Under a quadcopter's belly, this part closes the hinge forks of both folding front arms from below.

Datum: midway between the hinge axes, at the arms' mid-height; x forward, z up, mm.
- Axes at y ±20; fork gap from z −5.8. Below it, each hinge has a 20 diameter plate, 2 thick, with a flat 7.5 off-axis facing forward, 47.5° inboard; then an 11 × 0.7 clip. Its 6 post ends at z −12.5, tapped M3.
- Rotor lift: 1.16 N·m a hinge, from rotors 54° outboard of straight ahead, shared with an upper post seat at z 9.
- Belly at z 6.5. Arm wires enter it at x −3 to 8. The hull's solid chin bar crosses under it from x 12 forward, down to z −3. The arms' round knuckles, 21 across, turn in the forks.
- It stops each folded arm, whose inner flank passes 4.5 inboard of its axis, 10.5° outboard of straight aft.
- A ground sensor, 12.9 × 12 × 6, looks down through 4.7 lenses at x −23 and −16.5.
- Folded, the aircraft tips forward about feet at x −53, z −49. A camera sweeping 19 round x 63.5, z 21.5 must stay clear.
- 150 yearly.

Lift pushes both lower cheeks outward, each with roughly 60 N (1.16 N·m over the 19.7 mm between the post's seats). Joining them in one piece lets the sideways parts cancel. The forward parts, about 35 N each (60 N × cos 54°), add up to 70 N. A keel that ended at x 11 would stand 1 mm short of the chin bar, and leave only the posts to hold the bridge against them. So the keel's front reaches x 11.8, and the bar stops the bridge after 0.2 mm.

The bridge is a rounded bar, 62.4 × 22.4 mm and 6.7 mm thick. That leaves 4.7 mm under the plates, and 3.8 mm under the clips. An M3 screw and a washer in each post keep it from dropping. With a keel that just reached the belly, the bridge would end level with the posts, and the washers could seat on the steel without clamping the nylon. So the keel is 0.2 mm taller, to z 6.7, and holds the bridge 0.2 mm below the posts' ends until the screws are tightened. The nylon gives by that much as they draw the bridge tight against the belly.

A hollow keel with 1.5 mm side walls rises to the belly and houses the sensor over two 5 mm holes. A 10 mm gap in its sides lets the wires through. Wings on the keel meet the folded arms 21 to 29 mm from their hinges.

A 6 mm wide skid reaches down to z −25 at x 13 to 18. The aircraft rests on it, with about 9 mm left under the camera's sweep.

At 150 a year, it is sintered PA12. The post seats are reamed in one jig.

CAD program (CadQuery, mm):

```python
"""Hinge bridge. The front forks' lower cheeks, joined by the keel, whose wings stop the folded arms.
The program's origin is the aircraft's: the brief's datum lies at x = 49, y = 0, z = 49."""

from math import atan2, degrees, sqrt
import cadquery as cq

HINGE = (49, 20)  # x, y of the left hinge
ROTOR = (151, 159.5)  # x, y of the left rotor
LEVEL = 49  # height of the arm's middle
FOLD = 114  # each arm's swing
ARM_OFFSET = 5  # the arm's middle lies beside its hinge
ARM_W = 10
ARM_H = 11
ROOT_W = 14.5
WALL = 1.5
GAP = 0.2  # between printed pieces
BELLY = 55.5
FORK_R, END_PLAY = 11.5, 0.3
FORK_H = ARM_H + 2 * END_PLAY
PLATE_D, PLATE_T, PLATE_FLAT = 20, 2, 7.5
POCKET_LEAD = 1  # the chamfer on the flat of each plate's pocket; it turns the plate home from 9 degrees off, and leaves a land of 1
PLATE_BACK = FORK_H / 2 + PLATE_T  # from the arm's middle
POST_D, POST_FOOT = 6, 4.7  # the post, and its foot under the lower plate
CLIP_T, CLIP_OUTSIDE = 0.7, 11  # DIN 6799 5; it holds arm, plates, balls and springs together on the post
BALL_ANGLE = 20
FOLDED_STOPS = (21, 29)  # the stretch of the arm's root that meets a shoulder
STOP_LOW = LEVEL - 3
BRIDGE_LOW, KEEL_HALF, KEEL_X = LEVEL - PLATE_BACK - POST_FOOT, 8.5, (20, 60.8)  # the hull's chin bar, 0.2 ahead of the keel, stops the bridge
KEEL_TOP = BELLY + 0.2  # before the screws press it against the belly
SKID, SKID_W = [(47, 38), (62, 24), (67, 24), (59, 42), (47, 42)], 6  # x, z; the folded aircraft leans on it, with its camera clear of the ground
FLOW_EYES = [(26, 0), (32.5, 0)]


def block(x, y, z):
    """A box between the limits given."""
    return cq.Workplane(origin=(x[0], y[0], z[0])).box(x[1] - x[0], y[1] - y[0], z[1] - z[0], centered=False)


def rods(d, z, places=((0, 0),)):
    """Upright cylinders between two heights: bosses, or holes."""
    return cq.Workplane(origin=(0, 0, z[0])).pushPoints(places).circle(d / 2).extrude(z[1] - z[0])


def centred(size):
    return -size / 2, size / 2


def arm_length():
    return sqrt((ROTOR[0] - HINGE[0]) ** 2 + (ROTOR[1] - HINGE[1]) ** 2 - ARM_OFFSET**2)


def heading():
    """The left arm's heading when open."""
    straight = degrees(atan2(ROTOR[1] - HINGE[1], ROTOR[0] - HINGE[0]))
    return straight + degrees(atan2(ARM_OFFSET, arm_length()))


def hinge_seat():
    """What the left fork's lower cheek gives up for its detent plate, and for the post's clip and foot."""
    flat, mouth = -PLATE_FLAT - GAP, PLATE_T + 0.1
    beyond_flat = (
        cq.Workplane("XZ")
        .polyline([(flat, 0), (flat, PLATE_T - POCKET_LEAD), (flat - POCKET_LEAD - 0.1, mouth), (-PLATE_D, mouth), (-PLATE_D, 0)])
        .close()
        .extrude(PLATE_D, both=True)
    )
    return (
        rods(PLATE_D + 2 * GAP, (0, mouth))
        .cut(beyond_flat)
        .union(rods(CLIP_OUTSIDE + 3 * GAP, (-CLIP_T - GAP, 0)))
        .union(rods(POST_D, (-POST_FOOT - 1, 0)))
        .rotate((0, 0, 0), (0, 0, 1), heading() + BALL_ANGLE + FOLD / 2)
        .translate((HINGE[0], HINGE[1], LEVEL - PLATE_BACK))
    )


def arm_stop(depth, z):
    """A shoulder that the side of the left arm's root meets when folded."""
    face = -ARM_OFFSET - ARM_W / 2 + ROOT_W
    return (
        block(FOLDED_STOPS, (face, face + depth), z)
        .rotate((0, 0, 0), (0, 0, 1), heading() + FOLD)
        .translate((HINGE[0], HINGE[1], 0))
    )


seat = LEVEL - FORK_H / 2
cheeks = (
    cq.Workplane(origin=(HINGE[0], 0, BRIDGE_LOW))
    .slot2D(2 * HINGE[1] + 2 * FORK_R - 0.6, 2 * FORK_R - 0.6, 90)
    .extrude(seat - BRIDGE_LOW)
    .faces("<Z")
    .edges()
    .chamfer(2.5)
)
keel = block(KEEL_X, centred(2 * KEEL_HALF), (BRIDGE_LOW + 2, KEEL_TOP)).edges("|Z").fillet(3)
stop = arm_stop(14, (STOP_LOW, KEEL_TOP))
skid = cq.Workplane("XZ").polyline(SKID).close().extrude(SKID_W / 2, both=True).edges("|Y").fillet(1.5)

hollow = (
    block((KEEL_X[0] + WALL, KEEL_X[1] - WALL), centred(2 * (KEEL_HALF - WALL)), (seat - 1.5, KEEL_TOP))
    .edges("|Z")
    .fillet(1.5)
)
passage = block((HINGE[0] - 5, HINGE[0] + 5), centred(2 * KEEL_HALF + 2), (LEVEL - 3, KEEL_TOP))
plate_seat = hinge_seat()

result = (
    cheeks.union(keel)
    .union(stop)
    .union(stop.mirror("XZ"))
    .union(skid)
    .cut(hollow)
    .cut(passage)
    .cut(plate_seat)
    .cut(plate_seat.mirror("XZ"))
    .cut(rods(5, (BRIDGE_LOW, seat), FLOW_EYES))
)
```
